Design a guard over the live copper in a drone's power bay, so that a dropped tool or loose wire can't bridge it.

- Datum: midway between two M4 threads, 120 mm apart, in the top of a 13 mm wide cross strut; x forward, y left, z up.
- Two busbars, 18 mm wide, run across at x 21 and x 44, out to y ±83. A bolted fuse runs from x 21 to x 65 at y 0.
- The highest live point is the fuse, at z -0.9.
- The hood's inside face is at x -7. There is free height above.
- Arm wires leave forward, below z -5.
- 48 V, 250 A in hover; fed by lithium packs, so it must not carry a flame.
- Removed for service with a hand tool.
- Vibration and some damp; no load but its own weight.
- 4,000 a year.

The cover must insulate, resist flame and survive a falling spanner. Flame-retardant polycarbonate does all three and moulds in a simple two-part tool.

It is a shallow tray, 80.5 x 176 mm and 4.5 mm high, turned upside down. It reaches 5 mm past each busbar's end and 10 mm past the fuse's front bolt. The 2 mm deck passes 3.4 mm above the fuse, and the open underside leaves the wires their way out.

Only the rear edge has something to stand on, so both screws are there, through solid lugs that rest on the strut. The front overhangs by nearly 70 mm. The 1.8 mm rim all round stiffens it, which is enough for a part that carries nothing. The rear wall stops 1.5 mm short of the hood. Two M4 screws release the cover.

CAD program (CadQuery, mm):

```python
"""Busbar cover, drawn where it stands in the drone: the brief's datum is at (-79, 0, 566.5) here, with the axes the same way."""

import cadquery as cq

SIDES = (-1, 1)
DRAFT = 1.0
CLEAR = {3: 3.4, 4: 4.5, 5: 5.5, 6: 6.6, 8: 9.0}


def pairs(*points):
    return [(x, s * y) for x, y in points for s in SIDES]


ARM_Z = 524
BEAM_H = 85
TOP_Z = ARM_Z + BEAM_H / 2
FRAME_BOLT = (79, 133)
BUSBARS = {"plus": (-58, 554), "minus": (-35, 541)}  # x and the height of the underside: the plus wires pass 4 above the minus lugs
FUSE_PITCH = 44
FUSE_POST = (BUSBARS["plus"][0] + FUSE_PITCH, 0)
COVER_SCREWS = pairs((-FRAME_BOLT[0], 60))
COVER_Z = 569


def rect(x0, x1, y0, y1, r):
    return cq.Sketch().push([((x0 + x1) / 2, (y0 + y1) / 2)]).rect(x1 - x0, y1 - y0).reset().vertices().fillet(r)


def prism(sketch, z0, z1, edge):
    """A sketch extruded from z0 up to z1, narrowing toward z1 by the draft, with an edge radius there."""
    return (
        cq.Workplane("XY", origin=(0, 0, z0))
        .placeSketch(sketch)
        .extrude(z1 - z0, taper=DRAFT)
        .faces(">Z")
        .edges()
        .fillet(edge)
    )


def lug(at, d, z0, z1, length):
    """A boss that is joined fully to the wall on its -x side."""
    x, y = at
    r = d / 2
    return (
        cq.Workplane("XY", origin=(0, 0, z0))
        .moveTo(x - length, y - r)
        .lineTo(x, y - r)
        .threePointArc((x + r, y), (x, y + r))
        .lineTo(x - length, y + r)
        .close()
        .extrude(z1 - z0, taper=DRAFT)
    )


x0, x1, y1 = -84.5, FUSE_POST[0] + 10, 88
wall, deck = 1.8, 2

outside = prism(rect(x0, x1, -y1, y1, 5), TOP_Z, COVER_Z + 2, 2.4)
inside = prism(
    rect(x0 + wall, x1 - wall, -y1 + wall, y1 - wall, 5 - wall),
    TOP_Z,
    COVER_Z + 2 - deck,
    2.4 - wall,
)
cover = outside.cut(inside)

# The lugs end within the thickness of the wall
for at in COVER_SCREWS:
    cover = cover.union(lug(at, 10, COVER_Z + 1, TOP_Z, 4.5))

holes = (
    cq.Workplane("XY", origin=(0, 0, TOP_Z))
    .pushPoints(COVER_SCREWS)
    .circle((CLEAR[4] + 0.1) / 2)
    .extrude(COVER_Z + 2 - TOP_Z, taper=DRAFT)
)

result = cover.cut(holes)
```
